We need the two long walls of a welded box pedestal that carries a heavy robot arm. Take the robot's vertical axis and the upper face of the pedestal's floor plate as datum. Each wall's inner face stands 360 mm from the middle plane. The wall runs from 520 mm behind the axis, flush with the back of the rear wall, to 280 mm in front, where a slanted corner wall begins. The underside of the top plate is 654 mm above the floor plate, and the top reaches 410 mm from the middle plane.

In a hard stop the arm tilts the pedestal with 30 kN m, shared by the two walls in their own plane. The pedestal should feel rigid to the arm. It stands indoors, is painted, and people brush past it. Quantity: 600 a year.

The neighbours set the outline, 800 × 654 mm, so the choices left are material and thickness. The wall is welded on every side and needs no special strength, which points to S235 cut from plate.

I take 25 mm. With 15 kN m in its plane, the bending stress is 15,000,000 / (25 × 800² / 6) = 5.6 MPa, so stiffness decides and not strength. The outer face then lies 385 mm from the middle plane, which leaves 25 mm of the top plate overhanging for the weld.

The piece stays a plain rectangle, without holes or bends, and fits either side of the pedestal. Its four upright edges are broken by 0.3 mm with a hand grinder, since hands and paint both suffer on a sharp cut edge. The upper and lower edges disappear into welds and stay as cut.

The part in build123d (millimetres):

```python
"""Pedestal side, drawn lying flat: x runs forward from the robot's axis, y up from the floor plate, z through the thickness from one face."""

import math
from build123d import *

PEDESTAL_HEIGHT = 750
EDGE_BREAK = 0.3
Z = Vector(0, 0, 1)
TOP_THICK = 46
FLOOR_THICK = 50
WALL_THICK = 25
WALL_HEIGHT = PEDESTAL_HEIGHT - TOP_THICK - FLOOR_THICK
WALL_REAR = -520
WALL_FRONT = 425
WALL_CORNER = 145


def outline(*corners):
    """A face through corners (x, y), or (x, y, radius) where the corner is rounded."""
    ends = []
    for before, corner, after in zip(corners[-1:] + corners[:-1], corners, corners[1:] + corners[:1]):
        here = Vector(*corner[:2])
        if len(corner) < 3:
            ends.append((here,))
            continue
        back, on = (Vector(*before[:2]) - here).normalized(), (Vector(*after[:2]) - here).normalized()
        half, radius = math.acos(back.dot(on)) / 2, corner[2]
        reach = radius / math.tan(half)
        ends.append((here + back * reach, here + (back + on).normalized() * (radius / math.sin(half) - radius), here + on * reach))
    return joined(ends)


def joined(ends):
    """A face from corners (one point) and arcs (three points), with straight lines between them."""
    edges = []
    for this, following in zip(ends, ends[1:] + ends[:1]):
        if len(this) == 3:
            edges.append(Edge.make_three_point_arc(*this))
        if (this[-1] - following[0]).length > 1e-6:
            edges.append(Edge.make_line(this[-1], following[0]))
    return Face(Wire(edges))


def oblong(x0, x1, y0, y1, radius=0):
    return outline(*[(x, y, radius) if radius else (x, y) for x, y in ((x0, y0), (x1, y0), (x1, y1), (x0, y1))])


def pedestal_side_outline():
    return oblong(WALL_REAR, WALL_FRONT - WALL_CORNER, 0, WALL_HEIGHT)


face = pedestal_side_outline()
thickness = WALL_THICK
free = lambda middle: True

with BuildPart() as plate:
    extrude(face, thickness, dir=Z)
    upright = plate.edges().filter_by(lambda edge: edge.bounding_box().size.Y > WALL_HEIGHT / 2)
    chamfer(upright.filter_by(lambda edge: free(edge.center())), EDGE_BREAK)

result = plate.part
```
